- Joins a round thruster duct to the flat underside of a hull, and passes its cables.
- Datum: hull face z = 0, z up. x runs across the duct, y along it.
- Hull: 67 mm hole, O-ring 71 x 2.5 mm, six M6 bolts on an 88 mm circle at 68, 90, 112, 248, 270 and 292°. The bolts pass through the hull outside the O-ring, so the installer sets them in sealant to keep water out.
- Duct: 185 mm across, 150 mm long, axis at z = -115. This part sits on its housing, which is 100 mm long. Resin and leads rise through it at the centre.
- Cable tube: 65.9 mm outside, 63 mm bore, standing up through the hull.
- Four M5 cap screws at x = ±30, y = ±33.5 go down into threads that start at z = -32.
- A trim plate on each side has two M3 screws 30 mm apart at z = -15.5.
- 608 N of thrust along y at the duct's axis. Sea water; the anode's current must reach this part.
- Yearly need: 150.

Thrust on a 115 mm lever puts 70 N m on the hull face. The fore and aft bolts average 84 mm apart, so each of three takes about 280 N. Tapped holes 12 mm deep in 6061-T6 hold that easily.

I mill the socket from solid, since 150 a year don't repay a casting pattern. It is 94 mm wide and 100 mm long with rounded ends, and its underside is a saddle of the duct's diameter. At the crown 22.5 mm remain. That gives the tube a 66 mm recess 12 mm deep, with a shoulder round the 63 mm passage.

The O-ring's groove lies inside every bolt and counterbore. At 1.9 mm deep it squeezes the 2.5 mm cord by 24%. The M5 heads sink into 9 mm counterbores, 10 mm deep. Their floors and the threads are masked from anodising, so that the anode's current gets through.

The part in CadQuery (millimetres):

```python
"""Mounting socket. z = 0 is the face that meets the hull. The counterbores' floors and the threads are masked from anodising."""

from math import cos, radians, sin
import cadquery as cq

DUCT_D = 185
DUCT_L = 150
HOUSING_L = 100
LEAD_IN = 0.5
TOP, BOTTOM = 90, 270
CLEAR = {3: 3.4, 4: 4.5, 5: 5.5}
ROOM_L = 57
END_RING_L = 10
END_RING_MID = (ROOM_L + END_RING_L) / 2
SOCKET_W, SOCKET_TOP, SOCKET_EDGE_R = 94, 115, 2
SOCKET_END_R, SOCKET_CORNER_R = 60, 10  # seen from above, it is as long as the housing
SOCKET_SCREW = 5
SOCKET_SCREW_X = 30
SOCKET_CBORE_D = 9
SOCKET_CBORE = 10
MOUNT_SCREW, MOUNT_PCD, MOUNT_STEP, MOUNT_TAP = 6, 88, 22, 12
MOUNT_ANGLES = [end + k * MOUNT_STEP for end in (TOP, BOTTOM) for k in (-1, 0, 1)]
SEAL_ID, SEAL_W, SEAL_DEPTH = 71, 3.3, 1.9
PLATE_H = 99.5
PLATE_SCREW = 3
PLATE_SCREW_PITCH = 30
PLATE_TAP = 7
TUBE_D = 66
TUBE_ID = 63
TUBE_IN = 12


def polar(r, angle):
    return (r * cos(radians(angle)), r * sin(radians(angle)))


def plate_place(side):
    """The middle of a side plate on the socket, Z outward."""
    return cq.Plane(origin=(side * SOCKET_W / 2, 0, PLATE_H - SOCKET_TOP), xDir=(0, 1, 0), normal=(side, 0, 0))


socket = cq.Workplane("XY").rect(SOCKET_W, DUCT_L).extrude(-SOCKET_TOP / 2)
for side in (-1, 1):
    end = (
        cq.Workplane("XY")
        .center(0, side * (SOCKET_END_R - HOUSING_L / 2))
        .circle(SOCKET_END_R)
        .extrude(-SOCKET_TOP / 2)
    )
    socket = socket.intersect(end)
socket = socket.edges("|Z").fillet(SOCKET_CORNER_R)
socket = socket.faces(">Z").edges().fillet(SOCKET_EDGE_R)

socket = socket.faces(">Z").workplane(origin=(0, 0, 0)).cboreHole(TUBE_ID, TUBE_D, TUBE_IN)
socket = socket.faces(">Z").edges(cq.selectors.NearestToPointSelector((0, 0, 0))).chamfer(LEAD_IN)

duct = cq.Workplane("XZ", origin=(0, 0, -SOCKET_TOP)).circle(DUCT_D / 2).extrude(DUCT_L / 2, both=True)
socket = socket.cut(duct)

socket = (
    socket.faces(">Z")
    .workplane(origin=(0, 0, 0))
    .rarray(2 * SOCKET_SCREW_X, 2 * END_RING_MID, 2, 2)
    .cboreHole(CLEAR[SOCKET_SCREW], SOCKET_CBORE_D, SOCKET_CBORE)
)
socket = (
    socket.faces(">Z")
    .workplane(origin=(0, 0, 0))
    .pushPoints([polar(MOUNT_PCD / 2, angle) for angle in MOUNT_ANGLES])
    .hole(MOUNT_SCREW, MOUNT_TAP)
)
socket = (
    socket.faces(">Z")
    .workplane(origin=(0, 0, 0))
    .circle(SEAL_ID / 2 + SEAL_W)
    .circle(SEAL_ID / 2)
    .cutBlind(-SEAL_DEPTH)
)
for side in (-1, 1):
    socket = (
        socket.copyWorkplane(cq.Workplane(plate_place(side)))
        .rarray(PLATE_SCREW_PITCH, 1, 2, 1)
        .hole(PLATE_SCREW, PLATE_TAP)
    )

result = socket
```
